Two people's clothes go into drawers with 8 kg in each. Design the left side of the box. There are eight in a chest, or 160,000 a year.

Measure from the lower front corner of the outer face.

- The drawer front has 5 mm holes 12 mm deep, 6 mm in from the outer face and 40 and 104 mm up.
- The drawer's back meets the inner face. The middle of its thickness is 338 mm back, and its end has 2.8 mm pilots 30 mm deep, 40 and 104 mm up.
- The bottom is 3 mm thick, with its underside 18 mm up. Its edge comes to 6.5 mm from the outer face.
- A 350 mm runner rail wraps the lower edge. It takes 3.5 x 14 mm screws from below at 40, 175 and 300 mm, 6 mm in.

With the drawer open, the runner bends the side with 6.5 Nm. The chest's top is 170 mm above the lower edge, and the drawer must rise 34 mm to come out.

Lifting the drawer out sets the height: 170 less 34 leaves 136 mm, and I use 130 mm. The length matches the 350 mm rail. In 12 mm MDF, the 6.5 Nm gives only about 0.2 MPa, so the fittings decide the thickness.

The front's holes lie 6 mm in, the middle of a 12 mm board. Cam bolts pass from there down 8 mm bores to cams 34 mm back. The 15 mm cam bores are cut 9.7 mm deep from inside and leave 2.3 mm, so the outer face stays closed.

The groove for the bottom is 3.5 mm wide and 6 mm deep, half the thickness, with 0.5 mm of play at the bottom's edge. It runs right through, which is simple to rout. The rail's pilots in the lower edge are 14 mm deep and end 4 mm below it. At the rear, two countersunk holes take 4 mm screws into the drawer's back. The board is sawn, routed, bored and painted white.

CAD program (OpenSCAD, mm):

```openscad
/*
Left drawer side, drawn lying with its inner face up.

The origin is the lower front corner of the inner face: x runs back, y runs up the side, and the outer face is at z = -12.
*/

$fn = 96;

RUNNER_L = 350;
DRAWER_RAIL_HOLES = [40, 175, 300];
BOX_L = RUNNER_L;
BOX_H = 130;
BOX_T = 12;
BOX_BACK = BOX_L - 18;  // inner face of the drawer back
BOX_JOINT_Z = [40, 104];  // cams in front, screws behind
GROOVE_Z = 18;
GROOVE_W = 3.5;
GROOVE_D = 6;
CAM_D = 15;  // cam fitting 15 with bolt 34
CAM_BACK = 34;
CAM_H = 9.5;
CAM_BORE = [CAM_D, CAM_H + 0.2];
CROSS_BORE = [8, CAM_BACK];  // the cross bore runs on under the cam, and clears the bolt's head
RAIL_PILOT = [2.5, 14];
CLEAR_D = 4.5;  // clearance and countersink for screws 4
SINK_D = 8;

eps = 0.01;

// Blind bore, [diameter, depth], going up from z = 0
module bore(size) {
    translate([0, 0, -eps])
        cylinder(d = size[0], h = size[1] + eps);
}

// Through hole with a 90 degree countersink at z = 0, going up
module screw_hole() {
    translate([0, 0, -eps]) {
        cylinder(d = CLEAR_D, h = BOX_T + 2 * eps);
        cylinder(r1 = SINK_D / 2 + eps, r2 = 0, h = SINK_D / 2 + eps);
    }
}

module side() {
    difference() {
        translate([0, 0, -BOX_T])
            cube([BOX_L, BOX_H, BOX_T]);

        // The groove for a drawer bottom
        translate([-eps, GROOVE_Z, -GROOVE_D])
            cube([BOX_L + 2 * eps, GROOVE_W, GROOVE_D + eps]);

        for (z = BOX_JOINT_Z) {
            translate([CAM_BACK, z, 0])
                mirror([0, 0, 1])
                    bore(CAM_BORE);
            translate([0, z, -BOX_T / 2])
                rotate([0, 90, 0])
                    bore(CROSS_BORE);
            translate([BOX_BACK + BOX_T / 2, z, -BOX_T])
                screw_hole();
        }

        for (x = DRAWER_RAIL_HOLES)
            translate([x, 0, -BOX_T / 2])
                rotate([-90, 0, 0])
                    bore(RAIL_PILOT);
    }
}

side();
```
